Three blade rotors hang under a mower's deck, each on a 25 mm spindle in two ball bearings. This part holds the bearings. Heights are in mm from the deck's top face.

- Deck and stiffening plate are 8 thick together, with a 70.5 hole and four 9 mm holes on a 104 circle. Screws come from above.
- Upper bearing: 6205, 52 outside, from -11 to 4. Lower bearing: 6305, 62 outside, from -79 to -62. A spacer separates their inner rings.
- The belt pulley's hub, 50 in diameter, starts at 6. The rotor's hub, 100 in diameter, has its top face at -88.
- The rotor turns at 3250 rpm. If it loses a blade, about 3 kN whirls round at -117.
- Grass and wet dust surround it, and it needs a point for greasing.
- 120 a year.

A lost blade sets the load. Its 3 kN acts 113 mm below the upper bearing, and the bearings are 67 mm apart, so the lower one takes 3 x 113/67 = 5.1 kN. Over a 62 x 17 mm seat that is only 5 MPa, so aluminium will do. It also turns quickly from bar, with both seats cut in one chucking to keep them in line.

A 70 mm spigot centres the housing in the deck and puts the upper bearing as near the belt as it can go. The 128 mm flange is 12 mm thick, which gives its M8 threads one and a half diameters. Below, the body is 78 mm across. The 52 mm bore ends in a step for the lower bearing, and a circlip groove holds that from beneath. The rim runs on 7 mm to within 2 mm of the rotor's hub, to keep grass out. A side hole takes an M6 grease nipple.

CAD program (CadQuery, mm):

```python
"""Spindle housing."""

import cadquery as cq

SHEET = 4
BEARINGS = {6008: (40, 68, 15), 6208: (40, 80, 18), 6205: (25, 52, 15), 6305: (25, 62, 17), 6010: (50, 80, 16), 6210: (50, 90, 20)}
CIRCLIPS = {62: (2, 65), 80: (2.5, 83.5), 90: (3, 93.5), 50: (2, 47)}  # DIN 472 and DIN 471: thickness, groove
CLIP_PLAY = 0.15
FLANGE_T = 12
SEAT_Z = -2 * SHEET
SPINDLE_PCD = 104
SPINDLE_SPIGOT = 70
LOWER_BEARING = -79
PULLEY_Z = 4
NIPPLE_Z = -42
SPINDLE_BODY = 78


def turn(*profile):
    """Revolves a half section about z; a corner is (diameter, z) or (diameter, z, chamfer)."""
    corners, points = [cq.Vector(p[0] / 2, p[1]) for p in profile], []
    for k, (p, given) in enumerate(zip(corners, profile)):
        points += [p + (corners[j % len(corners)] - p).normalized() * given[2] for j in (k - 1, k + 1)] if given[2:] else [p]
    return cq.Workplane("XZ").polyline(points).close().revolve(360, (0, 0, 0), (0, 1, 0))


def clip_groove(d, z, way=1):
    """A circlip's groove from z, as corners of a half section in the order of way."""
    t, floor = CIRCLIPS[d]
    return [(d, z), (floor, z), (floor, z + way * (t + CLIP_PLAY)), (d, z + way * (t + CLIP_PLAY))]


def make_spindle_housing():
    foot, under = LOWER_BEARING - 7, SEAT_Z - FLANGE_T
    housing = turn((62, foot, 1), (SPINDLE_BODY, foot, 1), (SPINDLE_BODY, under), (128, under, 1), (128, SEAT_Z, 1), (SPINDLE_SPIGOT, SEAT_Z), (SPINDLE_SPIGOT, PULLEY_Z, 1), (52, PULLEY_Z, 1),
                   (52, LOWER_BEARING + BEARINGS[6305][2], 0.5), (62, LOWER_BEARING + BEARINGS[6305][2]), *clip_groove(62, LOWER_BEARING, -1))
    bolts = cq.Workplane("XY", origin=(0, 0, under - 1)).polarArray(SPINDLE_PCD / 2, 45, 360, 4).circle(8 / 2).extrude(FLANGE_T + 2)  # M8
    nipple = cq.Workplane("YZ", origin=(20, 0, NIPPLE_Z)).circle(6 / 2).extrude(25)  # M6, grease nipple
    return housing.cut(bolts).cut(nipple)


result = make_spindle_housing()
```
